People with one good hand turn this part to shut off the air to a single digit of a training glove; at a glance it must show whether the air is on. It turns 90 degrees in an ABS barrel 9 mm across, which reaches from z = -5.9 to 5.5 mm about the tube's axis. The seat tapers 7 degrees a side, is 5.2 mm in diameter at z = 0 and starts at z = -2.8. The air ports are 2 mm. Notches 2.6 mm deep in the barrel's rim stop a bar 1.8 mm wide. A 5 N spring pushes down on a ring-shaped keeper at z = -6.5, with a 3.72 mm bore and a 0.8 mm ledge, which must stay on the plug. Turning should take under 0.05 N m. 100,000 a year are needed.

Acetal slides well on greased ABS and springs enough for a snap, so handle, taper and tail can be one moulding. The mould parts under the handle, so no seam crosses the sealing taper.

The 5 N spring wedges the taper into its seat with about 5 / sin 7° = 41 N. With a greased friction of 0.15 at 2.6 mm radius, that takes 0.016 N m to turn. The handle is 25 mm long, so the fingertips push with little more than 1 N. The cross hole lies along the handle: in line with the tube means open.

A bar under the handle works in the barrel's notches as the stop. The handle sits 0.6 mm above the rim, so the taper always seats first.

The tail is slit 1.2 mm wide and carries two barbs. Each leg gives 0.42 mm as the keeper passes, and the slit has 0.6 mm for it. The top is cored, which keeps the walls even and stops 1.6 mm short of the air hole.

The model, in FreeCAD:

```python
"""Valve plug. Its cross hole lies along the handle; the spring draws its greased taper into the seat, by the keeper that snaps on its slit tail."""

import math
import FreeCAD as App
import Part
from FreeCAD import Vector

AIR_BORE = 2
BARREL, BARREL_BOTTOM, BARREL_TOP = 9, -5.9, 5.5
HUB, HUB_HOLLOW, HANDLE_LENGTH, HANDLE_WIDTH, HANDLE_HEIGHT = 9.4, 4.6, 25, 3.2, 3.6
VALVE_FLOAT = 0.6
KEEPER_HEIGHT = 1.8
STEM, STEM_TAPER, SEAT_BOTTOM, SEAT_TOP, LUG_WIDTH, LUG_DEPTH = 5.2, 7, -2.8, 2.9, 1.8, 2.6
TAIL, TAIL_BARB, TAIL_SLIT, SLIT_TOP, KEEPER_LEDGE = 3.6, 0.4, 1.2, -3.3, 0.8
TAIL_FLATS = 2.4  # the barbs pass the keeper when each leg gives 0.42, at about 27 N
DRAFT = 1


def turned(profile):
    """A profile (radius, z) revolved about the z axis."""
    points = [Vector(r, 0, z) for r, z in profile]
    face = Part.Face(Part.makePolygon(points + points[:1]))
    return face.revolve(Vector(0, 0, 0), Vector(0, 0, 1), 360)


def rib(x, y, root, tip, length, width, draft=DRAFT):
    """A drafted rib, length by width at its tip."""
    flare = 2 * abs(tip - root) * math.tan(math.radians(draft))
    wires = []
    for z, more in ((root, flare), (tip, 0)):
        a, b = (length + more) / 2, (width + more) / 2
        corners = [(-a, -b), (a, -b), (a, b), (-a, b), (-a, -b)]
        wires.append(Part.makePolygon([Vector(x + dx, y + dy, z) for dx, dy in corners]))
    return Part.makeLoft(wires, True, True)


def handle_outline(z, inset, fillet=3):
    """The outline of hub and handle at a height, drawn in by inset, with filleted inner corners."""
    hub, end, radius = HUB / 2 - inset, HANDLE_WIDTH / 2 - inset, fillet + inset
    end_x = (HANDLE_LENGTH - HANDLE_WIDTH) / 2
    reach = HUB / 2 + fillet
    fy = HANDLE_WIDTH / 2 + fillet
    fx = math.sqrt(reach ** 2 - fy ** 2)
    hx, hy = fx * hub / reach, fy * hub / reach
    middle = (math.atan2(fy, fx) + 2.5 * math.pi) / 2
    mx, my = fx + radius * math.cos(middle), fy + radius * math.sin(middle)
    edges = []
    for side in (1, -1):
        def p(x, y):
            return Vector(side * x, side * y, z)

        edges += [
            Part.Arc(p(end_x, -end), p(end_x + end, 0), p(end_x, end)).toShape(),
            Part.LineSegment(p(end_x, end), p(fx, end)).toShape(),
            Part.Arc(p(fx, end), p(mx, my), p(hx, hy)).toShape(),
            Part.Arc(p(hx, hy), p(0, hub), p(-hx, hy)).toShape(),
            Part.Arc(p(-hx, hy), p(-mx, my), p(-fx, end)).toShape(),
            Part.LineSegment(p(-fx, end), p(-end_x, end)).toShape(),
        ]
    return Part.Wire(edges)


HANDLE_UNDER, KEEPER_TOP = BARREL_TOP + VALVE_FLOAT, BARREL_BOTTOM - VALVE_FLOAT


def cock(z):
    """A point (radius, z) on the taper that the plug and its barrel share."""
    return (STEM / 2 + z * math.tan(math.radians(STEM_TAPER)), z)


top, ledge, tip = HANDLE_UNDER + HANDLE_HEIGHT, KEEPER_TOP - KEEPER_LEDGE, KEEPER_TOP - KEEPER_HEIGHT
neck, tail = cock(SEAT_TOP - 0.4), TAIL / 2

handle = Part.makeLoft([
    handle_outline(HANDLE_UNDER, 0),
    handle_outline(top, HANDLE_HEIGHT * math.tan(math.radians(2 * DRAFT))),
], True, True)
stem = turned([(0, HANDLE_UNDER), (neck[0] + 0.04, HANDLE_UNDER), neck, cock(SEAT_BOTTOM + 0.3), (tail, SEAT_BOTTOM - 0.1), (tail, ledge - 0.2), (tail - 0.2, tip), (0, tip)])
barbs = turned([(0, ledge), (tail + TAIL_BARB, ledge), (tail + TAIL_BARB, ledge - 0.2), (tail - 0.1, tip), (0, tip)])
barbs = barbs.common(Part.makeBox(STEM, TAIL_FLATS, KEEPER_HEIGHT, Vector(-STEM / 2, -TAIL_FLATS / 2, tip)))
lugs = Part.makeBox(BARREL - 0.3, LUG_WIDTH, LUG_DEPTH, Vector(-(BARREL - 0.3) / 2, -LUG_WIDTH / 2, HANDLE_UNDER - LUG_DEPTH))
plug = handle.fuse(stem).fuse(barbs).fuse(lugs).removeSplitter()

hollow = turned([(0, top), (HUB_HOLLOW / 2, top), (HUB_HOLLOW / 2 - 0.2, HANDLE_UNDER + 1), (1.5, HANDLE_UNDER + 0.4), (1.4, 2.6), (0, 2.6)])
slit = rib(0, 0, tip, SLIT_TOP, TAIL_SLIT, STEM + 1)
bore = Part.makeCylinder(AIR_BORE / 2, BARREL, Vector(-BARREL / 2, 0, 0), Vector(1, 0, 0))
plug = plug.cut(hollow).cut(slit).cut(bore)

result = plug.removeSplitter()
Part.show(result)
```
